This plate closes the underside of a countertop soda maker and carries its feet. A gas cylinder is loaded through it by hand. Datum: the bottle's axis at the plate's underside, y to the rear.

- Housing above: rim 8 mm up, outline 118 x 222 mm with round ends centred at y 0 and 104. Its rim has a rebate on the inside, which starts 1.25 mm in from the outside and is 2 mm deep.
- Four housing bosses end 19 mm up, at (±35, -35) and (±49, 111), with 2.9 mm pilot holes for 3.5 mm screws.
- Cylinder: 60 mm across, axis at y 104, its foot 4 mm up. Fingers need 20 mm beside it on two sides. It must stay roughly centred when the machine lies on its back.
- Four stick-on feet, 10 mm across and 3 mm high.
- Load: 35 N of weight plus a 100 N press.
- Seen at the edge; wet worktops.
- 100,000 a year.

The plate is a shallow tray that must match a visible housing, so I mould it in ABS with a 2.5 mm floor and a straight pull. A tongue stands in the housing's rebate with 0.15 mm of side clearance, and a 0.6 mm shadow gap at the seam hides small mismatches.

The cylinder's opening is 64 mm across. Two scallops, in front and behind, widen it to a radius of 54 mm, which leaves 24 mm for fingers. Between them two cheeks rise 22 mm and narrow to 61.7 mm, so at their tops the cylinder can shift 0.85 mm sideways. When the machine lies on its back, the cylinder sinks 1.2 mm to the rear before it rests on the cheeks' edges, which still keeps it roughly centred.

Four hollow bosses rise 19 mm to meet the housing's. The screw heads sit deep inside them, so standard 13 mm screws reach. Three cross ribs, 1.5 mm thick, stiffen the floor in front of the cylinder's opening. The feet stick in recesses 1 mm deep, which keep them from sliding off sideways.

The model, in FreeCAD:

```python
"""Base plate."""

from math import cos, radians, sin, sqrt, tan
import FreeCAD as App
import Part
from FreeCAD import Vector

WALL = 2.5
RIB = 1.5
DRAFT = 1
FINE_DRAFT = 0.6
SPAN = 104  # from the bottle's axis to the cylinder's
CLEARANCE = 3.9
BASE_R = 59
PLATE_EDGE = 4
SEAM_Z, SEAM_GAP, TONGUE_H = 10, 0.6, 2
FOOT_D, FOOT_H, FOOT_SINK = 10, 3, 1
FEET = [(side * x, y) for side in (-1, 1) for x, y in ((46, -16), (45, SPAN + 22))]
PLATE_Z = FOOT_H - FOOT_SINK
PLATE_H = SEAM_Z - PLATE_Z
LOADING_D = 108
SCALLOP = 104
STEADY_D, STEADY_H, STEADY_TAPER = 64, 22, 3  # two cheeks between the scallops steady its foot
BASE_JOINT = 11
PLATE_RIBS = (0, 22, 44)
BASE_SCREWS = [(side * x, y) for side in (-1, 1) for x, y in ((35, -35), (49, SPAN + 7))]


def lean(height, angle=DRAFT):
    return abs(height) * tan(radians(angle))


def rod(points, d, z0, z1):
    return [Part.makeCylinder(d / 2, z1 - z0, Vector(x, y, z0)) for x, y in points]


def post(points, d, z0, z1, taper=FINE_DRAFT):
    """A drafted boss or cored hole, d across at z0 and narrower toward z1."""
    cones = []
    for x, y in points:
        foot = Vector(x, y, z0)
        cone = Part.makeCone(d / 2, d / 2 - lean(z1 - z0, taper), z1 - z0, foot)
        # the seam faces +y, so that it never splits a cheek
        cones.append(cone.rotated(foot, Vector(0, 0, 1), 90))
    return cones


def rib(x, y, width, length, z0, z1, taper=FINE_DRAFT):
    """A drafted rib or slot, width by length at z0 and narrower toward z1."""
    w, l, inset = width / 2, length / 2, lean(z1 - z0, taper)
    wedge = Part.makeWedge(
        -w, 0, -l, -l + inset, -w + inset,
        w, z1 - z0, l, l - inset, w - inset,
    )
    wedge.Placement = App.Placement(Vector(x, y, z0), App.Rotation(Vector(1, 0, 0), 90))
    return wedge


def base_plan(inset, z):
    r = BASE_R - inset
    return Part.Wire([
        Part.LineSegment(Vector(r, 0, z), Vector(r, SPAN, z)).toShape(),
        Part.Arc(Vector(r, SPAN, z), Vector(0, SPAN + r, z), Vector(-r, SPAN, z)).toShape(),
        Part.LineSegment(Vector(-r, SPAN, z), Vector(-r, 0, z)).toShape(),
        Part.Arc(Vector(-r, 0, z), Vector(0, -r, z), Vector(r, 0, z)).toShape(),
    ])


def base_body(inset, z0, z1):
    """The drafted plan, inset at z1 and narrower toward z0."""
    return Part.makeLoft([base_plan(inset + lean(z1 - z0), z0), base_plan(inset, z1)], True, True)


def sector(grow):
    r, half = LOADING_D / 2 + grow, radians(SCALLOP / 2)
    apex = Vector(0, 5 - grow / sin(half), 0)
    fillet = 6 + grow

    # the corner's arc touches the straight side and the circle
    along = Vector(sin(half), cos(half), 0)
    inward = Vector(-cos(half), sin(half), 0)
    base = apex + inward * fillet
    reach = base.dot(along)
    centre = base + along * (sqrt(reach**2 - base.dot(base) + (r - fillet) ** 2) - reach)
    outward = Vector(centre).normalize()
    corner = [
        centre - inward * fillet,
        centre + (outward - inward).normalize() * fillet,
        centre + outward * fillet,
    ]
    opposite = [Vector(-p.x, p.y, 0) for p in reversed(corner)]

    return Part.Wire([
        Part.LineSegment(apex, corner[0]).toShape(),
        Part.Arc(*corner).toShape(),
        Part.Arc(corner[2], Vector(0, r, 0), opposite[0]).toShape(),
        Part.Arc(*opposite).toShape(),
        Part.LineSegment(opposite[2], apex).toShape(),
    ])


def scallops():
    """The room for fingers in front of the cylinder and behind it."""
    top = sector(lean(STEADY_H)).translated(Vector(0, 0, STEADY_H))
    room = Part.makeLoft([sector(0), top], True, True)
    rooms = [room, room.mirror(Vector(0, 0, 0), Vector(0, 1, 0))]
    return [r.translated(Vector(0, SPAN, 0)) for r in rooms]


rim = PLATE_H - SEAM_GAP
plate = base_body(0, 0, rim)
plate = plate.makeFillet(PLATE_EDGE, [e for e in plate.Edges if abs(e.CenterOfMass.z) < 0.1])
tongue = Part.Face(base_plan(WALL / 2 + 0.15, rim)).extrude(Vector(0, 0, SEAM_GAP + TONGUE_H))
plate = plate.fuse(tongue)
hollow = base_body(WALL, WALL, PLATE_H + TONGUE_H)
hollow = hollow.makeFillet(
    PLATE_EDGE - WALL, [e for e in hollow.Edges if abs(e.CenterOfMass.z - WALL) < 0.1]
)
plate = plate.cut(hollow)
for y in PLATE_RIBS:
    plate = plate.fuse(rib(0, y, 2 * BASE_R - 6 * WALL, RIB, WALL, rim))

plate = plate.fuse(post([(0, SPAN)], STEADY_D + 4, WALL, STEADY_H, STEADY_TAPER))
plate = plate.cut(post([(0, SPAN)], STEADY_D, 0, STEADY_H, STEADY_TAPER))
plate = plate.cut(scallops())

plate = plate.fuse(post(BASE_SCREWS, 11, WALL, PLATE_H + BASE_JOINT))
plate = plate.cut(post(BASE_SCREWS, 8, 0, PLATE_H + BASE_JOINT - WALL))
plate = plate.cut(rod(BASE_SCREWS, CLEARANCE, 0, PLATE_H + BASE_JOINT))
plate = plate.cut(rod(FEET, FOOT_D + 0.5, 0, FOOT_SINK))

result = plate
Part.show(result)
```
